A 33 g toy quadcopter stands on four of these, one under each motor pod, on hard indoor floors. Measured up from the ground, the pod's floor runs from 1.7 to 2.7 mm and has a round 3.2 mm hole; below it is a round recess 6.0 mm across, and the pod's underside is at 1 mm. Above the floor there is a clear space 4.4 mm across, up to 5 mm, where motor leads begin. Someone on the bench pushes each foot in from below by hand, with no tool or glue, at a rate of 400,000 a year. It should soften ordinary landings, not slide, and stay in when the craft falls from 1.5 m, which is 0.49 J and may all come down on one corner.

Grip, a soft landing and a push-in fit all point to rubber: natural rubber of 55 Shore A, compression moulded in a mould that parts at the shoulder.

The pad is 5.8 mm across, with 0.1 mm of play all round in its recess, and 1.7 mm thick, so it keeps the pod 1 mm off the ground.  A 3.2 mm neck fills the hole, and above the floor a 3.9 mm bead holds it with 0.35 mm of overlap all round.

The bead tapers to 2.9 mm at the top, so it finds the hole by itself. A bore of about 1.4 mm gives the rubber somewhere to go as the bead squeezes through, and lets it strip out of the mould.  The top is at 4.1 mm, clear of the leads.

So thin a pad takes up only a small part of 0.49 J. The pod takes the rest, and whether the bead holds needs a drop test.

The part in build123d (millimetres):

```python
"""Foot. A rubber bung whose bead snaps through the pod's floor."""

from build123d import *

FOOT_D, FOOT_H = 5.8, 1.7
POD_FLOOR = FOOT_H + 1
FOOT_HOLE, BEAD_D, BEAD_H = 3.2, 3.9, 1.4

top = POD_FLOOR + BEAD_H
with BuildPart() as part:
    with BuildSketch(Plane.XZ) as section:
        Polygon((0, 0), (FOOT_D / 2 - 0.1, 0), (FOOT_D / 2, FOOT_H), (FOOT_HOLE / 2, FOOT_H), (FOOT_HOLE / 2, POD_FLOOR), (BEAD_D / 2, POD_FLOOR),
                (BEAD_D / 2, POD_FLOOR + 0.3), (FOOT_HOLE / 2 - 0.15, top), (0.7, top), (0.65, FOOT_H), (0, FOOT_H), align=None)
        fillet(section.vertices().group_by(Axis.Y)[0].sort_by(Axis.X)[-1], 0.7)
    revolve(axis=Axis.Z)

result = part.part
```
